This housing closes the bottom of a drone's granule spreader. The origin is the throat's axis at the roof's underside, y forward. The roof covers a 76 mm circle about the origin and a 132 mm circle about (0, -52). Its 2 mm foam gasket works at 1.2 mm. Its screws stand at (0, 50) and on a 61 mm radius about (0, -52), at 10, 170, 240 and 300°; a deflector hangs from the last four. These screws, the deflector's own from below and the circuit board's are all 2.9 × 9.5 mm tapping screws.

Granules arrive through an opening at radii 16 to 35, behind the axis and about 50° wide. They must land on a 116 mm disc, centred at (0, -52), some 34 mm from its centre and 40° to the left of dead ahead. The disc's vanes turn 59 mm below the roof. Its motor points down: 25 mm in diameter, 48 long, with a 7 mm boss and two M3 screws 17 apart. A 76 × 32 mm circuit board, holes 67 × 23, goes at (0, -83). Rain and granules must stay out; 150 a year.

The housing has to combine a slanted chute, a dry room and many bosses, and only 150 are made a year. I print it in ASA on its flat floor, without supports.

Its outline follows the roof, with 2 mm walls. The height of 51.8 mm leaves the gasket its 1.2 mm gap and just holds the 48 mm motor on a 2 mm floor. The gasket's squeeze doesn't depend on the screwdriver: 6 mm collars on the five bosses stand 1.2 mm proud, and the roof stops on them. A rib ties the outlying front boss to the wall.

The chute moves 22 mm to the left on its way down. That is 23° from upright, steep enough for granules to slide, and it passes the motor and drops them where the disc needs them. Its 1.6 mm wall keeps dust from the electronics. The board stands on posts 7.8 mm above the floor, and a 4 mm hole at the front lets water out.

The model, in CadQuery:

```python
"""Drum. Houses the disc's motor and the spreader board; the chute slants through it, and collars on its bosses set the gasket's squeeze.

z = 0 is the floor's underside, 53 below the roof's underside."""

import math
import cadquery as cq

M3_CLEAR = 3.4
PILOT = 2.3
WALL, BOSS_D = 2, 7.4
PORT_IN, PORT_OUT, PORT_ANGLE, CHUTE_WALL = 17, 34, 46, 1.6
CHUTE_SHIFT = (-22, -1)
GATE_WINDOW = PORT_ANGLE + 4
COLUMN_D = 76
DRAIN_D = 4
DRUM_DRAIN_Y = 28
DRUM_D = 132
DRUM_Y = -52
DRUM_Z = 70
ROOF_Z = 123
DRUM_SCREW_R = 61
DRUM_SCREW_ANGLES = (10, 170, 240, 300)
GASKET_GAP = 1.2
GASKET_STOP_D = 6
ROOF_EAR_Y = 50
GEARMOTOR_BOLTS = 17
GEARMOTOR_BOSS = 7
DRIVER_Y = -83
DRIVER_HOLES = (67, 23)
DRIVER_POST = 7.8
DRIVER_Z = DRUM_Z + WALL + DRIVER_POST


def polar(radius, angle, y=0):
    """The point at that radius along a ray, and y to its left."""
    c, s = math.cos(math.radians(angle)), math.sin(math.radians(angle))
    return (radius * c - y * s, radius * s + y * c)


def corners(x, y):
    return [(x, y), (-x, y), (-x, -y), (x, -y)]


def grid(size):
    return corners(size[0] / 2, size[1] / 2)


DRUM_HOLES = [(x, y + DRUM_Y) for x, y in (polar(DRUM_SCREW_R, a) for a in DRUM_SCREW_ANGLES)]
ROOF_HOLES = DRUM_HOLES + [(0, ROOF_EAR_Y)]
DRIVER_SCREWS = [(x, y + DRIVER_Y) for x, y in grid(DRIVER_HOLES)]

height = ROOF_Z - GASKET_GAP - DRUM_Z
slant = cq.Vector(*CHUTE_SHIFT, -height)


def sector(inner, outer, middle, angle, corner=2, margin=0):
    """A ring sector with round corners, made wider all round by the margin."""
    inner, outer, corner = inner - margin, outer + margin, corner + margin
    start, end = middle - angle / 2, middle + angle / 2
    # the sides run parallel to the rays, so they meet the arcs a little short of the radius
    a, b = math.sqrt(inner**2 - margin**2), math.sqrt(outer**2 - margin**2)
    window = (
        cq.Workplane("XY", origin=(0, 0, height))
        .moveTo(*polar(a, start, -margin))
        .lineTo(*polar(b, start, -margin))
        .threePointArc(polar(outer, middle), polar(b, end, margin))
        .lineTo(*polar(a, end, margin))
        .threePointArc(polar(inner, middle), polar(a, start, -margin))
        .close()
        .val()
    )
    return window.fillet2D(corner, window.Vertices())


def chute(wall=0):
    """The granules' way down: a ring sector from PORT_IN to PORT_OUT, made wider all round by 1 and the wall."""
    window = sector(PORT_IN, PORT_OUT, 270, GATE_WINDOW, margin=1 + wall)
    return cq.Workplane(obj=cq.Solid.extrudeLinear(window, [], slant))


def drum_body(inset=0, z=0):
    return (
        cq.Workplane("XY", origin=(0, 0, z))
        .circle(COLUMN_D / 2 - inset)
        .extrude(height)
        .moveTo(0, DRUM_Y)
        .circle(DRUM_D / 2 - inset)
        .extrude(height)
    )


def level(z):
    return cq.Workplane("XY", origin=(0, 0, z))


drum = (
    drum_body()
    .union(cq.Workplane("XY").box(WALL, ROOF_EAR_Y, height, centered=(True, False, False)))
    .cut(drum_body(WALL, WALL))
    .union(chute(CHUTE_WALL))
    .union(level(0).pushPoints(ROOF_HOLES).circle(BOSS_D / 2).extrude(height))
    .union(level(0).pushPoints(ROOF_HOLES).circle(GASKET_STOP_D / 2).extrude(height + GASKET_GAP))
    .union(level(0).pushPoints(DRIVER_SCREWS).circle(BOSS_D / 2 - 0.5).extrude(DRIVER_Z - DRUM_Z))
    .cut(chute())
)

# screw holes
drum = (
    drum.cut(level(height + GASKET_GAP).pushPoints(ROOF_HOLES).circle(PILOT / 2).extrude(-10))
    .cut(level(0).pushPoints(DRUM_HOLES).circle(PILOT / 2).extrude(10))
    .cut(level(DRIVER_Z - DRUM_Z).pushPoints(DRIVER_SCREWS).circle(PILOT / 2).extrude(-(DRIVER_POST + 0.9)))
)

# drain and gearmotor, through the floor
drum = (
    drum.cut(level(0).center(0, DRUM_DRAIN_Y).circle(DRAIN_D / 2).extrude(height))
    .cut(level(0).center(0, DRUM_Y).circle(GEARMOTOR_BOSS / 2 + 0.15).extrude(height))
    .cut(
        level(0)
        .pushPoints([(-GEARMOTOR_BOLTS / 2, DRUM_Y), (GEARMOTOR_BOLTS / 2, DRUM_Y)])
        .circle(M3_CLEAR / 2)
        .extrude(height)
    )
)

result = drum
```
